- One of two opposed jaws on a small air gripper that hold a winged blood needle while it enters a vein.
- Datum: z along the gripper from its back, x from the closing plane, y up from the finger's middle.
- Finger: 6 mm wide, ends at z 50, outer face at x 5.2 when holding, M2 threads at z 41 and 47. It can close 0.3 mm further and opens 2.7 mm.
- Needle along z at y -16. Folded wings 1.6 mm thick in all, y -16 to -7, z 69 to 81.
- A grooved steel seat for the hub hangs below the tip: top face y -14, M2 thread at x 4.8, z 76.
- Closing force 11 N, at most 17. Insertion pushes the needle forward with 15 N, at most 28.
- Sprayed with disinfectant; 100 a year.

The needle runs 16 mm below the finger, so the jaw is cranked: it starts level with the finger and ends in a tip at y -8 to -14. That shape with close steps is milled from aluminium, then tumbled and anodised so that it wipes clean.

The wings carry the thrust. A step, cut back to 0.8 mm from the closing plane or half their thickness, begins at z 68.95, and its 0.45 mm shoulder stands right behind their rear edge. The needle is pushed and not just pinched.

Behind the step the jaw stays 0.35 mm short of the closing plane. The finger has 0.3 mm of stroke left, so the jaws always close on the wings and never on each other.

A 4 mm plate lies outside the finger with two M2 screws. At the outer screw, 17 N x 28 mm on 14.9 mm³ gives 32 MPa. A sunk M2 screw from above holds the seat without standing up at the tip.

CAD program (CadQuery, mm):

```python
"""Left jaw. It lies on the negative side of the closing plane, so the brief's x values are negative here."""

import cadquery as cq

CLEAR = {2: 2.4, 3: 3.4, 4: 4.5, 5: 5.5, 6: 6.6}
FINGER_HOLES = (41, 47)
SQUEEZE, FINGER_X = 0.3, 4.9  # the stroke that each finger has left when it holds a needle; a shut finger's outer face
WINGS_T = 1.6
SEAT_X = 4.8


def block(xs, ys, zs):
    return (
        cq.Workplane("XY", origin=(min(xs), min(ys), min(zs)))
        .box(abs(xs[1] - xs[0]), abs(ys[1] - ys[0]), abs(zs[1] - zs[0]), centered=False)
    )


def rounded(corners, start, length):
    """A plate along x through corners (y, z, radius)."""
    plate = (
        cq.Workplane("YZ", origin=(start, 0, 0))
        .polyline([c[:2] for c in corners])
        .close()
        .extrude(length)
    )
    for y, z, radius in corners:
        if radius:
            corner = cq.selectors.NearestToPointSelector((start + length / 2, y, z))
            plate = plate.edges("|X").edges(corner).fillet(radius)
    return plate


hand = -1

inner, finger = SQUEEZE + 0.05, FINGER_X + SQUEEZE
jaw = rounded(
    [(4, 37, 1), (4, 56, 4), (-8, 68, 4), (-8, 81, 0), (-14, 81, 0), (-14, 64, 3), (-4, 53, 4), (-4, 37, 1)],
    hand * inner,
    hand * (finger + 4 - inner),
)
jaw = jaw.cut(block((0, hand * finger), (-20, 10), (30, 50.5)))
for span in ((55, 63), (68.95, 82)):  # a relief along the parting, and the wings' step
    jaw = jaw.cut(block((0, hand * WINGS_T / 2), (-20, 10), span))

finger_holes = (
    cq.Workplane("YZ", origin=(hand * finger, 0, 0))
    .pushPoints([(0, z) for z in FINGER_HOLES])
    .circle(CLEAR[2] / 2)
    .extrude(hand * 4)
)
jaw = jaw.cut(finger_holes)

jaw = (
    jaw.copyWorkplane(cq.Workplane("ZX", origin=(hand * SEAT_X, -8, 76)))
    .pushPoints([(0, 0)])
    .cskHole(CLEAR[2], 2.24 * 2, 90, depth=6)
)

result = jaw
```
